Please design the floor under the petrol tank, 60 a year. It closes the bottom of a bay that must keep spilt fuel and vapour away from the electrics.

Take the bay's rear end as x = 0 and its centre line as y = 0. Inside, the bay is 458 mm long and 300 mm wide. The side walls are 6 mm thick, with slots 6.2 mm high at x = 88 to 148 and x = 318 to 378. The end frames are plain here. Two 12 mm drain tubes come up through the belly at x = 449, y = ±141, and have to be sealed in.

The tank is 450 x 284 mm and weighs 23 kg full, which makes about 680 N at 3 g. It rests flat on the floor.

Plywood 6 mm thick fits the wall slots and bonds to the walls and frames around it. Taken as a simple span of 300 mm between the side walls, 680 N gives 25.5 N m. Over a 450 mm width that is 9.4 MPa, low for plywood, and the bonded ends help further.

The plate is 458 x 300 mm, laser-cut, with two 60 mm tenons on each side. They hold its height while the glue sets and carry the tank if a glue line fails.

There are no lightening holes, since each would let fuel into the space below. The only openings are two 12.2 mm holes for the drain tubes, in the front corners. They leave just 2.9 mm of wood to the edges, which is acceptable because those edges are glued to the frame and walls. The faces are sealed and the glue edges left bare.

CAD program (build123d, mm):

```python
"""Tank floor. Closed, but for a drain in each front corner.

x = 0 lies 318 ahead of the bay's rear end.
"""

from build123d import *

PLAY = 0.2  # on the diameter of tubes that are bonded in
RIB = 6
HAND = {1: "left", -1: "right"}
REAR_FRAME_X = -321
MAIN_FRAME_X = 143
WALL_Y = 153
FLOOR_TENONS = [(-230, -170), (0, 60)]
DRAIN = (12, 1, 86)
DRAIN_AT = (131, 141)


def tenons(spans, at, depth=RIB, upright=True, play=0.0):
    """Tenons on the edge of a plate, or with play their mortises; they lie about `at`."""
    with BuildSketch() as sketch:
        for start, end in spans:
            middle, size = (at, (start + end) / 2), (depth + play, end - start + play)
            with Locations(middle if upright else middle[::-1]):
                Rectangle(*(size if upright else size[::-1]))
    return sketch.sketch


def round_holes(holes):
    with BuildSketch() as sketch:
        for x, z, diameter in holes:
            with Locations((x, z)):
                Circle(diameter / 2)
    return sketch.sketch


with BuildPart() as floor:
    with BuildSketch():
        with Locations(((REAR_FRAME_X + MAIN_FRAME_X) / 2, 0)):
            Rectangle(MAIN_FRAME_X - REAR_FRAME_X - RIB, 2 * WALL_Y - RIB)
        add([tenons(FLOOR_TENONS, side * WALL_Y, upright=False) for side in HAND])
        add(round_holes([(DRAIN_AT[0], side * DRAIN_AT[1], DRAIN[0] + PLAY) for side in HAND]), mode=Mode.SUBTRACT)
    extrude(amount=RIB / 2, both=True)

result = floor.part
```
